Cooling water enters the flat tip of a reactor's gas injector at its centre, and a divider has to send it out to the rim along the heated floor before it flows back under the roof. The round water room is 93 mm across and 3 mm high; six posts of 7 mm stand in it on a 28 mm radius, 60° apart, each with a 9 mm shoulder 1.1 mm above the floor to carry the divider, and a 316L feed pipe, 6 mm outside and 4 mm in the bore, comes down the axis and ends level with the divider's underside. The flow is 3 l/min of water at 4 bar, which acts on both faces; the room is closed for good after assembly, and 40 dividers are needed a year.

With water at the same 4 bar on both faces, the divider carries only the small forces of the flow, so it can be thin. I mill it from 0.8 mm sheet of 316L, which can be TIG welded to the feed pipe before both are lowered over the posts.

The thickness shares out the room's height: 3 − 1.1 − 0.8 leaves 1.1 mm above the sheet, the same as below it.

At 90 mm across, it leaves a 1.5 mm gap at the wall. The water therefore sweeps the floor almost to its edge, and the gap's 431 mm² does not throttle a flow that came through a 4 mm bore.

The centre hole is 6.1 mm, because a hole of the pipe's own 6 mm would leave no play to slip the pipe in; the weld closes the 0.05 mm a side. The pipe is measured before the sheet is milled, and if it isn't 6.0 mm, the hole is still made 0.1 mm over it. The six post holes are 7.2 mm, so the sheet drops over all the posts with 0.1 mm a side. The 9 mm shoulders cover these holes from below, which keeps water from taking a short cut through them.

The model, in build123d:

```python
"""Tip baffle."""

import math
from build123d import *

JET_D = 6
JET_PLAY = 0.1  # over the measured pipe, which is slipped in and welded
TIP_BAFFLE_D = 90
TIP_BAFFLE_T = 0.8
STAYS = 6
STAY_R = 28
STAY_D = 7
STAY_PLAY = 0.2
CUT = Mode.SUBTRACT


def polar(r, azimuth):
    return r * math.cos(math.radians(azimuth)), r * math.sin(math.radians(azimuth))


def circle_of(r, count, start=0):
    return [polar(r, start + 360 * k / count) for k in range(count)]


STAYS_AT = circle_of(STAY_R, STAYS)


def disc(d, zs, mode=Mode.ADD, at=((0, 0),), bore=0):
    with BuildSketch(Plane.XY.offset(zs[0])) as plan:
        with Locations(*at):
            Circle(d / 2)
            if bore:
                Circle(bore / 2, mode=CUT)
    extrude(plan.sketch, amount=zs[1] - zs[0], mode=mode)


d = TIP_BAFFLE_D
bore = JET_D + JET_PLAY
t = TIP_BAFFLE_T

with BuildPart() as sheet:
    disc(d, (0, t), bore=bore)
    disc(STAY_D + STAY_PLAY, (0, t), CUT, STAYS_AT)

result = sheet.part
```
